Two jaws that grip a plastic sprue need a frame under their air cylinder. Datum: the cylinder's lower face, 20 mm (x) by 44 mm (y), and its axis.

The face has two M4 threads, 8 mm deep, at y = 17 mm to each side. An 8 mm rod comes out of its middle. The jaws pivot on 4 mm pins along x, 47 mm down and 8.5 mm to each side. They are 10 mm thick at the pivots and widen to 20 mm from 11 mm below them; each opens by 18 degrees. Toggle links work between the jaws' tails and the rod. Their loose 3 mm pins, 10 mm long, travel between 23 and 40 mm down and out to y = 24 mm, and must not slide out.

Each pivot carries up to 400 N, and a sticking sprue pulls with 133 N along x, 82 mm down. The arm carries this, so keep it light. 300 a year.

I mill a fork from 6061-T6: a 6 mm roof under the cylinder and two cheeks, 20 mm over all. The slot between them is 10.2 mm, so the jaws turn with 0.1 mm each side and the cheeks are 4.9 mm thick.

The cheeks reach 28 mm to each side. They cover the link pins over their whole travel, and those pins need no clips. The pivot pins are pressed into 3.97 mm holes. At 400 N the pressure there is about 10 MPa.

The frame ends 8 mm below the pivots. An open jaw's wide shoulder comes up to about 9 mm, so 1 mm stays free.

The pull along x bends both cheeks at the roof: 133 N x 76 mm on 352 mm³, 29 MPa. The slot is open below and at both sides, so jaws and links go in from below. Anodising keeps the surface clean.

CAD program (OpenSCAD, mm):

```openscad
// Gripper frame. z points up; the cylinder's lower face is at z = -225, its axis at x = y = 0.

$fn = 96;
eps = 0.01;

SIDES = [-1, 1];
CLEAR_M4 = 4.5;  // ISO 273 clearance hole
LEAD_IN = 0.5;
GRIP_W = 20;
GRIP_DEEP = 44;
GRIP_CYL_Z = -225;
GRIP_HOLES = [for (s = SIDES) [0, s * 17]];
FRAME_END = -280;
FRAME_ROOF = 6;
FORK_W = 10.2;
CHEEK_HALF = 28;
JAW_PIVOT = [8.5, -272];
JAW_TAIL = [15.5, 7.5];
JAW_OPEN = 18;
LINK_L = 19;
CROSS_PIN_Y = 6.5;

// With the jaw open by JAW_OPEN: y and z of its tail pin, and z of the link's other pin, at the rod.
TAIL_Y = JAW_PIVOT.x + JAW_TAIL.x * cos(JAW_OPEN) - JAW_TAIL.y * sin(JAW_OPEN);
TAIL_Z = JAW_PIVOT.y + JAW_TAIL.x * sin(JAW_OPEN) + JAW_TAIL.y * cos(JAW_OPEN);
CROSS_Z = TAIL_Z + sqrt(pow(LINK_L, 2) - pow(TAIL_Y - CROSS_PIN_Y, 2));

function unit(v) = v / norm(v);

// The points of one corner at p, rounded by r, between its neighbours before and after.
function corner(before, p, after, r) =
    r == 0 ? [p] :
    let (
        back = unit(before - p),
        on = unit(after - p),
        half = acos(back * on) / 2,
        centre = p + unit(back + on) * r / sin(half),
        start = p + back * r / tan(half) - centre,
        from = atan2(start.y, start.x),
        sweep = sign(cross(on, back)) * (180 - 2 * half),
        steps = max(2, ceil(abs(sweep) * $fn / 360))
    )
    [for (i = [0 : steps]) let (a = from + sweep * i / steps) centre + r * [cos(a), sin(a)]];

// An outline through corners [u, v, radius].
function rounded(corners) =
    let (n = len(corners), spots = [for (c = corners) [c.x, c.y]])
    [for (k = [0 : n - 1])
        each corner(spots[(k + n - 1) % n], spots[k], spots[(k + 1) % n], corners[k].z)];

// A whole outline from its half at positive u.
function mirrored(half) =
    concat(half, [for (i = [len(half) - 1 : -1 : 0]) [-half[i].x, half[i].y, half[i].z]]);

// Reamed or bored hole up from z = 0, with a lead-in at its lower end.
module seat(d, h) {
    translate([0, 0, -eps]) {
        cylinder(d = d, h = h + 2 * eps);
        cylinder(r1 = d / 2 + LEAD_IN + eps, r2 = d / 2, h = LEAD_IN + eps);
    }
}

JAW_PINS = [for (s = SIDES) [s * JAW_PIVOT.x, JAW_PIVOT.y]];
JAW_PIN_SEAT = 3.97;

top = GRIP_CYL_Z;
half = GRIP_DEEP / 2;

module cheeks() {
    difference() {
        // the cheeks shut in the link pins
        rotate([90, 0, 90])
            translate([0, 0, -GRIP_W / 2])
                linear_extrude(GRIP_W)
                    polygon(rounded(mirrored([
                        [JAW_PIVOT.x + 8, FRAME_END, 5],
                        [CHEEK_HALF, JAW_PIVOT.y + 2, 5],
                        [CHEEK_HALF, CROSS_Z - 8, 8],
                        [half, top - 2 * FRAME_ROOF, 8],
                        [half, top, 0]
                    ])));

        translate([-FORK_W / 2, -CHEEK_HALF - eps, FRAME_END - eps])
            cube([FORK_W, 2 * (CHEEK_HALF + eps), top - FRAME_ROOF - FRAME_END + eps]);

        translate([0, 0, top - FRAME_ROOF - eps]) {
            cylinder(d = 9, h = FRAME_ROOF + 2 * eps);
            for (p = GRIP_HOLES)
                translate(p)
                    cylinder(d = CLEAR_M4, h = FRAME_ROOF + 2 * eps);
        }

        rotate([90, 0, 90])
            for (p = JAW_PINS)
                translate([p.x, p.y, -GRIP_W / 2])
                    seat(JAW_PIN_SEAT, GRIP_W);
    }
}

cheeks();
```
